- Carries the belt drive that lifts a robot's runner arm.
- Datum: the arm's axis; y sideways, z up. The plate's front is 18 mm behind the belt's middle.
- Reducer, from behind: 70 mm body, 52 mm pilot, four M5 on a 62 mm circle, axis at y = 110, z = 139. Its shaft is 36 mm long with an 8 mm shoulder.
- Two idler pins in front, at y = 58.5, z = 70 and -44, each with a 10 mm spigot and an M6 screw.
- Three supports behind, for M6 screws, at (141, 92), (75, 166) and (74, 14).
- Belt pull: up to 760 N, with little preload; the belt turns half round the upper idler.
- At full stroke a belt clamp comes down to z = 98, or to 95 against the buffer. It reaches y = 42, level with the plate. A cover lies at y = 165. Below z = 34 it draws in, to y = 96 at z = -14 and y = 87 at z = -60.
- The cover's post, 10 mm thick, runs past the plate at y = 53, z = 104.
- One per robot, 300 a year.

Twelve millimetres of 6061 tooling plate carry everything. The reducer is sunk 6 mm into the back, so the belt runs 24 mm along its 36 mm shaft. On the plate's surface it would run at 30 mm, and the pulley would hang 7.5 mm over the end instead of 1.5 mm. A 6 mm web with the 52 mm pilot bore remains for its screws.

The upper idler sees about twice the pull, 1,520 N, 24 mm from the plate's mid-thickness. Even if the 58 mm wide neck took all of that moment, the stress would be 1,520 x 24 / (58 x 12² / 6) = 26 MPa.

The outline follows the loads. Low down, the edge comes to y = 38, beside the idlers. Above z = 94 it steps back to y = 64, because the belt clamp arrives there and the cover's post runs past, 6 mm from the edge. The outer edge slopes in toward the bottom and stays at least 9 mm off the cover. Spigot seats, 2.5 mm deep, locate the idler pins, so their screws only clamp. The support screws' heads are sunk. The reducer's side is milled first.

The model, in build123d:

```python
"""Runner lift plate."""

from build123d import *

X = Vector(1, 0, 0)
Y = Vector(0, 1, 0)
Z = Vector(0, 0, 1)
CLEAR = {3: 3.4, 4: 4.5, 5: 5.5, 6: 6.6, 8: 9, 10: 11, 12: 13.5, 16: 17.5}
SINK = {3: 6.5, 4: 8, 5: 10, 6: 11, 8: 15}
LEAD_IN = 0.5


def grid(xs, ys, zs):
    """Every point that has one of these coordinates along each axis."""
    return [Vector(x, y, z) for x in xs for y in ys for z in zs]


def moved(points, x=0, y=0, z=0):
    return [p + Vector(x, y, z) for p in points]


GUIDE = {25: (23, 22, 6, 13, 48, 36, 84, 17.5, 6), 20: (20, 15.5, 5, 7, 42, 28, 69, 16, 5), 15: (15, 12.5, 4, 7.2, 34, 24, 57, 13, 4)}  # HGL25, EG20, EG15
BELT_BACK = 1.5
BELT = 25
IDLER_R = 25
IDLER_RIM_T = 3
IDLER_GAP = 2
PIN_SPIGOT = 2.5
ANCHOR_T = 12
DRIVE_PLATE_T = 12


def belt_middle(width):
    """From the drive plate to the middle of the belt."""
    return IDLER_GAP + IDLER_RIM_T + (width + 1) / 2


IDLER_LIFT = BELT_BACK + IDLER_R  # from the belt's land to an idler's axis
REDUCER = {60: (52, 62, 5, 16, 5), 80: (68, 80, 6, 22, 6)}  # output sides of 70 and 90 mm, with bearings for a belt's pull
REDUCER_D = {60: 70, 80: 90}
DRIVE_WEB = 6  # the reducer is sunk into its plate, so that the belt runs nearer the middle of the shaft
STAGE_W = 60
STAGE_D = 40
SLIDE_FRONT = -STAGE_W / 2 - GUIDE[15][5]
LIFT_LAND_Y = -STAGE_D / 2 - ANCHOR_T
LIFT_FACE = -belt_middle(BELT)
LIFT_PULLEY = Vector(LIFT_FACE, -110, 139)
LIFT_IDLERS = grid([LIFT_FACE], [LIFT_LAND_Y - IDLER_LIFT], [-44, 70])
LIFT_PLATE = [(-152, 180, 6), (-64, 180, 6), (-64, 94, 8), (-38, 88, 6), (-38, -60, 6), (-78, -60, 6), (-96, 40, 10), (-152, 70, 6)]
SPACERS = [Vector(SLIDE_FRONT, y, z) for y, z in ((-141, 92), (-75, 166), (-74, 14))]


def rounded(points):
    """An outline through the points; a third number rounds that corner."""
    with BuildSketch() as sketch:
        Polygon(*[p[:2] for p in points], align=None)
        for x, y, radius in (p for p in points if len(p) == 3 and p[2]):
            fillet(sketch.vertices().sort_by_distance((x, y, 0))[0], radius)
    return sketch.sketch


def along_x(sketch, x0, x1, mode=Mode.ADD):
    """Extrudes a sketch that is drawn in y and z."""
    extrude(Plane.YZ.offset(x0) * sketch, x1 - x0, dir=X, mode=mode)


def spun(profile):
    """A solid of revolution about z, from its corners (radius, z)."""
    return Solid.revolve(Face(Wire.make_polygon([(r, 0, z) for r, z in profile])), 360, Axis.Z)


def aim(point, way, across=None):
    """A place whose z axis points along way."""
    return Location(Plane(point, x_dir=across, z_dir=way))


def sink(places, way, profile, mode=Mode.SUBTRACT):
    """A round feature at each place; way points out of the face, and the profile's z is measured along it."""
    with Locations(*[aim(p, way) for p in places]):
        add(spun([(0, profile[0][1]), *profile, (0, profile[-1][1])] if profile[-1][0] else [(0, profile[0][1]), *profile]), mode=mode)


def drill(places, way, d, depth):
    sink(places, way, [(d / 2, 0), (d / 2, -depth)])


def seat(places, way, d, depth):
    """A reamed or bored hole with its lead-in."""
    sink(places, way, [(d / 2 + LEAD_IN, 0), (d / 2, -LEAD_IN), (d / 2, -depth)])


def counterbore(places, way, d, depth):
    """For a cap screw whose head lies 0.5 below the face."""
    sink(places, way, [(SINK[d] / 2, 0), (SINK[d] / 2, -d - 0.5), (CLEAR[d] / 2, -d - 0.5), (CLEAR[d] / 2, -depth)])


def about(origin, points):
    return [origin + p for p in points]


def reducer_screws(frame, along, across):
    return [way * side * REDUCER[frame][1] / 2 for way in (along, across) for side in (-1, 1)]


def drive_seats(frame, pulley, idlers, way):
    """In a drive plate whose pulley side faces along way: the reducer's recess, pilot and screws, and the idlers' pins."""
    pilot, _, screw, _, _ = REDUCER[frame]
    drill([pulley - way * DRIVE_PLATE_T], -way, REDUCER_D[frame] + 1, DRIVE_PLATE_T - DRIVE_WEB)
    seat([pulley - way * DRIVE_WEB], -way, pilot, DRIVE_WEB)
    drill(about(pulley, reducer_screws(frame, *[axis for axis in (X, Y, Z) if not axis.dot(way)])), way, CLEAR[screw], DRIVE_WEB)
    drill(idlers, way, 6, DRIVE_PLATE_T)
    seat(idlers, way, 10, PIN_SPIGOT)


def make_product_lift_plate():
    with BuildPart() as plate:
        along_x(rounded(LIFT_PLATE), LIFT_FACE - DRIVE_PLATE_T, LIFT_FACE)
        drive_seats(60, LIFT_PULLEY, LIFT_IDLERS, X)
        counterbore(moved(SPACERS, x=LIFT_FACE - SLIDE_FRONT), X, 6, DRIVE_PLATE_T)
    return plate.part


part = make_product_lift_plate()

with BuildPart() as piece:
    add(mirror(part, Plane.XZ, mode=Mode.PRIVATE))

result = piece.part
```
